The radio housing of a combat robot, 104 × 140 mm outside with 5 mm corners, needs a top that also carries a toggle switch (M6 bush with 8 mm of thread) and a charging jack (M8, with a nut 13 mm across flats inside). From the housing's centre, screw posts for 2.9 mm tapping screws are at (±40, ±65) mm, and the side walls' inner faces at x = ±49.6 mm. The crew reaches switch and jack through a window in the robot's skin, about 53 mm higher, which spans x from 23 to 115 and y from −64 to 28 mm. Inside, a battery pack lies 30 mm below the top, at x from 2 to 46 and y from −43 to −1 mm. Loads are only a fingertip and a plug. Make one a year.

Only the strip from x = 23 to the wall at 49.6 mm lies both under the window and inside the housing, so both controls go there, at x = 34. The jack's nut then stays about 8 mm from the wall. The switch sits at y = −30 and the jack at y = −8; 22 mm between them leaves room for fingers. Both are directly above the battery pack, which keeps their leads short.

The plate is 3 mm PETG, printed flat. It is stiff enough for a plug pushed in by hand, and leaves 5 mm of the switch's thread for its nut. It follows the housing's outline, so there is no edge to catch.

The holes are 6.3 mm for the switch, 8.3 mm for the jack and 3.4 mm for the four screws. No ribs or rim are needed, so either face can lie on the print bed.

The model, in CadQuery:

```python
"""Radio lid."""

import cadquery as cq

RADIO = (104, 140, 48)
RADIO_FLOOR = 3
RADIO_BOSSES = [(x, y) for x in (-40, 40) for y in (-65, 65)]
SWITCH_AT, JACK_AT = (34, -30), (34, -8)

lid = (
    cq.Workplane("XY")
    .rect(RADIO[0], RADIO[1])
    .extrude(RADIO_FLOOR)
    .edges("|Z")
    .fillet(5)
)
holes = (
    cq.Workplane("XY")
    .pushPoints(RADIO_BOSSES)
    .circle(3.4 / 2)
    .pushPoints([SWITCH_AT])
    .circle(6.3 / 2)
    .pushPoints([JACK_AT])
    .circle(8.3 / 2)
    .extrude(RADIO_FLOOR)
)

result = lid.cut(holes)
```
